Each column of a demountable booth stands on a floor plate by four of these, set on a 127 mm square. Taking the floor as 0, the plate's top is at 6 mm and the column's tubes end at 12.7 mm. The tubes are 25.4 mm outside and 22.2 mm inside, and may each be 0.2 mm out of place, yet all four must slide on together by hand. An M6 screw comes through each tube's wall at 63.5 mm, and another rises through the plate to 20.3 mm. A column presses down with up to 600 N and may be pushed sideways with 150 N. The booth is put up indoors about 20 times a year, and 2,400 pieces are needed annually.

I turn it from 1 in 6061-T6 bar. The full diameter stays as a foot 6.7 mm high, whose top is the shoulder that the tube stands on. Even if one tube took all 600 N, its ring of about 119 mm² would see only 5 MPa.

Above the shoulder a nose of 21.45 mm enters the tube by 76.2 mm. It has about 0.39 mm of room all round, enough for the 0.2 mm scatter of the tubes. Its last 12 mm taper to 16.45 mm, so that four noses find their bores.

The cross hole is M6, 50.8 mm above the shoulder, through solid metal. The underside is tapped M6 for 17 mm and drilled for 21 mm; the lower screw uses 14.3 mm of that. Screwing the stud down avoids a weld that could pull it out of square. The foot is faced and tapped true to the nose in a second set-up.

The part in CadQuery (millimetres):

```python
"""Base stud. z = 0 is the shoulder that the chord stands on."""

import cadquery as cq

INCH = 25.4
CHORD_D = INCH
CHORD_R = CHORD_D / 2
NOSE_D = 21.45  # leaves 0.39 all round in the tube's bore, for the 0.2 scatter of four tubes
SPIGOT_IN = 3 * INCH  # into each chord
TAPER_L, TAPER_IN = 12, 2.5  # the tip of a nose
SCREW_AT = 2 * INCH  # from the seam
SCREW_D = 6
SCREW_PITCH = 1
PLATE_T = 6
BASE_H = INCH / 2
STUD_TAP, STUD_DRILL = 17, 21  # depths


def nose(d):
    """The pin that slides into a tube, from the seam at z = 0: a tapered tip and a tapped cross hole."""
    pin = (
        cq.Workplane("XZ")
        .polyline(
            [
                (0, 0),
                (d / 2, 0),
                (d / 2, SPIGOT_IN - TAPER_L),
                (d / 2 - TAPER_IN, SPIGOT_IN),
                (0, SPIGOT_IN),
            ]
        )
        .close()
        .revolve(360, (0, 0), (0, 1))
    )
    screw = (
        cq.Workplane("YZ", origin=(0, 0, SCREW_AT))
        .circle(SCREW_D / 2)
        .extrude(CHORD_R, both=True)
    )
    return pin.cut(screw)


result = (
    cq.Workplane("XY")
    .circle(CHORD_R)
    .extrude(PLATE_T - BASE_H)
    .union(nose(NOSE_D))
    .faces("<Z")
    .workplane(origin=(0, 0, 0))
    .hole(SCREW_D, STUD_TAP)
    .faces("<Z")
    .workplane(origin=(0, 0, 0))
    .hole(SCREW_D - SCREW_PITCH, STUD_DRILL)
)
```
